Small actuators move the thumbs of our robot hands. Their torque leaves through a hardened pin, 3 mm thick and 16 long, with straight knurls, 3.08 mm over the ridges, that sticks out 3 mm on both sides of a 10 mm wide case. The knurls stop 0.6 mm short of its ends. The links they drive are nylon, and a knurled pin would work loose in that.

We need a carrier between pin and link, used in pairs, one on each side of the case. Take the pin as datum. The link offers each carrier a flat recess, cut 12.2 mm wide and 3.2 deep, which starts 8.5 or 9 mm from the pin and ends at 20. Only one of the four in a hand has walls at its sides. The others are open there, and on the thumb's outer link the flat itself is just 10.6 mm wide. Glue will join the two. The recess begins 5.3 mm from the case's middle, so there is little room beside the case.

A pair passes 1 N m at most, in both directions. Eight go into each robot, 800 a year.

The pin's grip decides the material. Each carrier passes 0.5 N m, which is 333 N at the pin's surface. The knurls end 7.4 mm from the case's middle, so they grip 2.1 mm of a 3 mm thick plate. On those 20 mm² that is 17 MPa, steady work for aluminium but enough to make nylon creep. So the carrier is a flat plate of 6061-T6.

It is 12 mm wide and 3 mm thick, and fills the recess that has walls with 0.2 mm left for glue. On the open ones glue alone passes the torque: 0.5 N m on a flat of 10.6 by 11 mm makes 1.7 MPa at its corners, which epoxy holds if the nylon is roughened first. The end round the pin has a 6 mm radius, so it turns without a corner sticking out. The other end is square, with its corners just broken, and reaches 20 mm from the pin to use the recess's full length.

At 800 a year a laser cuts the outlines from sheet without a punch tool. A laser-cut hole is too rough for a press fit on 0.08 mm of knurl, so the 3 mm hole is drilled and reamed in a jig. The plate is the same from both sides and can't be fitted wrongly.

The model, in FreeCAD:

```python
"""Thumb cheek."""

import math
import FreeCAD as App
import Part
from FreeCAD import Vector

Z = Vector(0, 0, 1)
KNUCKLE_PIN = (3, 16)
THUMB_CHEEK = (20, 3)


def outline(corners):
    """A face through the corners (u, v, radius) of a rectangle, counterclockwise from the low left one."""
    arcs = []
    for i, (u, v, radius) in enumerate(corners):
        centre = Vector(u - math.copysign(radius, u), v - math.copysign(radius, v), 0)
        start = math.pi + i * math.pi / 2
        arcs.append(Part.Arc(Part.Circle(centre, Z, radius), start, start + math.pi / 2))
    edges = []
    for arc, following in zip(arcs, arcs[1:] + arcs[:1]):
        edges.append(arc.toShape())
        edges.append(Part.LineSegment(arc.EndPoint, following.StartPoint).toShape())
    return Part.Face(Part.Wire(edges))


def make_thumb_cheek():
    """Two of them straddle an actuator, and take its torque from the knurled pin into a nylon link."""
    reach, thick = THUMB_CHEEK
    plate = outline([(-6, -reach, 0.5), (6, -reach, 0.5), (6, 6, 5.99), (-6, 6, 5.99)]).extrude(Z * thick)
    hole = Part.makeCylinder(KNUCKLE_PIN[0] / 2, thick + 2, Vector(0, 0, -1))
    return plate.cut(hole)


result = make_thumb_cheek()
Part.show(result)
```
